- 3,000 a year: the replaceable liner that makes a DN100 butterfly valve tight at disc, stem and pipe flanges.
- **Body:** 52 mm between its faces. Inside is a rib 38 mm wide with a 116 mm bore; beside it, a 131 mm recess opens to each face. The pipe flanges clamp against these faces.
- **Disc:** 102 mm across its rounded edge. It is pushed in along the pipe, then turns a quarter turn about the stem. Its two 25 mm hubs end in flats 49 mm from the pipe's centre.
- **Stem:** 15.8 mm, through the liner at top and bottom.
- **Pressure:** 16 bar from either side, 17.6 bar at the seat test, 24 bar at the shell test.
- **Medium:** treated water and water-based liquids at 5 to 90 °C, no oil.

One piece of rubber can make all these seals if each neighbour squeezes it. EPDM stands hot water, and there is no oil here to swell it. It is moulded as a channel that buttons over the body's rib, so a worn seat is changed without scrapping the body.

- **Disc edge:** the bore is 100 mm, so the 102 mm disc presses in 1 mm all round. The rubber there is 8 mm thick, a squeeze of about 12%, and it works in both directions.
- **Hubs:** two round flats stand 48 mm from the centre, so the hubs also press in 1 mm. The seal therefore carries on past the stem.
- **Stem:** the holes are 15.1 mm, nearly 0.4 mm tight on each side.
- **Flanges:** the seat is 54 mm wide and stands 1 mm proud of each body face. It is its own gasket.

Both mouths widen to 105 mm, so the disc enters without shaving the rubber.

The part in CadQuery (millimetres):

```python
"""Seat."""

import cadquery as cq

IN = 25.4
SIDES = (-1, 1)
BORE_D = 100
SEAT_D, SEAT_W, RIB_D, RIB_W, HUB_FLAT = 131, 54, 116, 38, 48
STEM_SQUEEZE = 0.4
DISC_HUB_D = 25
STEM_D = 5 / 8 * IN

half = [
    (BORE_D / 2, 18),
    (BORE_D / 2 + 2.5, SEAT_W / 2),
    (SEAT_D / 2, SEAT_W / 2),
    (SEAT_D / 2, RIB_W / 2),
    (RIB_D / 2, RIB_W / 2),
]
part = (
    cq.Workplane("XY")
    .polyline(half + [(r, -y) for r, y in half[::-1]])
    .close()
    .revolve(360, (0, 0, 0), (0, 1, 0))
)
part = part.faces("<Y or >Y").edges(cq.selectors.RadiusNthSelector(0)).fillet(1.5)
part = part.faces("<Y or >Y").edges(cq.selectors.RadiusNthSelector(-1)).fillet(1)

for s in SIDES:
    part = part.union(
        cq.Workplane("XY", origin=(0, 0, s * HUB_FLAT))
        .circle((DISC_HUB_D + 5) / 2)
        .extrude(s * 4)
    )

part = part.cut(
    cq.Workplane("XY")
    .circle(STEM_D / 2 - STEM_SQUEEZE)
    .extrude(SEAT_D / 2, both=True)
)

result = part
```
